Thirty times a year we need the crosshead that carries the four fingers of a hand-held claw. Take the plane of the finger pins as datum: the pins lie 23.3 mm off the axis, at 90°, and each finger's root is 8 mm thick and 9 mm round and swings 36° outward. Each pin is a shoulder screw, 4 x 12 mm, whose M3 end is drawn tight on a brass insert of 4 x 3 mm; the finger must stay free. From behind comes a 15 mm square bar with its shoulder 4.5 mm behind the datum and a tenon of 15 x 8 x 4 mm; an M3 x 12 screw holds it from the front. A 32 mm column stops the hub at the same shoulder plane. Rubber bands pull back at four M2.5 inserts, 3.5 x 4 mm, on the diagonals at 16 mm radius. If one finger jams, its pin may take 150 N along the axis.

The pin must be tight and the finger free, and that sets the forks. The gap is 8.4 mm and each cheek 3.5 mm, so near cheek plus gap are 11.9 mm under a 12 mm shoulder. One 4 mm hole is reamed through both cheeks: the shoulder lies in one and the insert in the other.

The middle is a disc of 32 mm, matching the column, and 9 mm thick, which leaves 2.5 mm above and below the pin holes. A jammed finger bends its fork: 150 N × 8 mm / 90 mm³ = 13 MPa. I print it solid in PLA, front face down, so this stress runs along the layers. Blends of 2 mm join the cheeks to the disc.

The socket is 4.2 mm deep for a 4 mm tenon, so the bar's shoulder bears and the tenon's end doesn't.

The part in FreeCAD (millimetres):

```python
"""Hub. Z = 0 is the plane of the fingers' pins."""

import FreeCAD as App
import Part
from FreeCAD import Vector
import math

FINGERS = 4
QUARTERS = [k * 360 / FINGERS for k in range(FINGERS)]
DIAGONALS = [angle + 180 / FINGERS for angle in QUARTERS]
EDGE = 0.5  # broken edges and lead-ins
CLEAR_HOLE = 3.4  # ISO 273, medium
PIN_HOLE = 4
PIN_R = 23.3  # the fingers' pins, from the axis
BAR = 8
SIDE_PLAY = 0.2  # each side of a finger
GAP = BAR / 2 + SIDE_PLAY  # inner face of the forks' cheeks
JOURNAL_LEAD = 0.3  # on the outer ends of the pins' holes
PLUNGER = 15
TENON_W, TENON_L, SOCKET_PLAY = 8, 4, 0.15
SOCKET = (PLUNGER + 2 * SOCKET_PLAY, TENON_W + 2 * SOCKET_PLAY)
SOCKET_DEPTH = TENON_L + 0.2  # the shoulder bears, not the tenon's end
HUB_T, FORK_R, FORK_CORNER, FORK_BLEND = 9, 28, 4, 2
FORK_T = 3.5  # one cheek and the gap are 0.1 shorter than the pin's shoulder, so a tight pin leaves the finger free
FORK_FACE = GAP + FORK_T
COLUMN_D = 32
POST_INSERT_D = 3.5
POST_HOLE_DEPTH = 4.8


def turned(shape, angle):
    """A copy of the shape, turned about the hub's axis."""
    return shape.rotated(Vector(0, 0, 0), Vector(0, 0, 1), angle)


def end_face(shape, end):
    """The lowest (0) or highest (-1) face."""
    return sorted(shape.Faces, key=lambda face: face.CenterOfMass.z)[end]


def rims(shape):
    edges = end_face(shape, 0).OuterWire.Edges + end_face(shape, -1).OuterWire.Edges
    # without the smooth transitions to the forks' round corners
    smooth = FORK_R - FORK_CORNER
    return [e for e in edges if max(abs(e.CenterOfMass.x), abs(e.CenterOfMass.y)) < smooth - 0.01]


def mouth(shape, end):
    face = end_face(shape, end)
    outer = face.OuterWire
    return [e for wire in face.Wires if not wire.isSame(outer) for e in wire.Edges]


# four forks of two cheeks each
cheeks = []
for y in (GAP, -FORK_FACE):
    cheek = Part.makeBox(FORK_R, FORK_T, HUB_T, Vector(0, y, -HUB_T / 2))
    corners = [e for e in cheek.Edges
               if math.isclose(e.CenterOfMass.x, FORK_R, abs_tol=1e-4)
               and math.isclose(abs(e.CenterOfMass.z), HUB_T / 2, abs_tol=1e-4)]
    cheek = cheek.makeFillet(FORK_CORNER, corners)
    cheeks += [turned(cheek, angle) for angle in QUARTERS]
# the column's seam lies inside a cheek
column = turned(Part.makeCylinder(COLUMN_D / 2, HUB_T, Vector(0, 0, -HUB_T / 2)), 22)
hub = column.multiFuse(cheeks).removeSplitter()
outside = [e for e in hub.Edges
           if math.isclose(e.Length, HUB_T, abs_tol=1e-4)
           and math.isclose(min(abs(e.CenterOfMass.x), abs(e.CenterOfMass.y)), FORK_FACE, abs_tol=1e-4)]
hub = hub.makeFillet(FORK_BLEND, outside)

# broken edges, which also lead the fingers into the forks
hub = hub.makeChamfer(EDGE, rims(hub))

# one hole through both cheeks: the pin's shoulder lies in one, its insert in the other
lead_r = PIN_HOLE / 2 + JOURNAL_LEAD
for angle in QUARTERS:
    hole = Part.makeCylinder(PIN_HOLE / 2, 2 * FORK_FACE + 2, Vector(PIN_R, -FORK_FACE - 1, 0), Vector(0, 1, 0))
    hub = hub.cut(turned(hole, angle))
    for side in (1, -1):
        lead = Part.makeCone(lead_r, 0, lead_r, Vector(PIN_R, side * FORK_FACE, 0), Vector(0, -side, 0))
        hub = hub.cut(turned(lead, angle))

# socket for the plunger's tenon
hub = hub.cut(Part.makeBox(SOCKET[0], SOCKET[1], SOCKET_DEPTH, Vector(-SOCKET[0] / 2, -SOCKET[1] / 2, -HUB_T / 2)))
hub = hub.makeChamfer(EDGE, mouth(hub, 0))
hub = hub.cut(Part.makeCylinder(CLEAR_HOLE / 2, HUB_T + 2, Vector(0, 0, -HUB_T / 2 - 1)))

# band posts
for angle in DIAGONALS:
    hole = Part.makeCylinder(POST_INSERT_D / 2, POST_HOLE_DEPTH + 1,
                             Vector(COLUMN_D / 2 - POST_HOLE_DEPTH, 0, 0), Vector(1, 0, 0))
    hub = hub.cut(turned(hole, angle))

result = hub
Part.show(result)
```
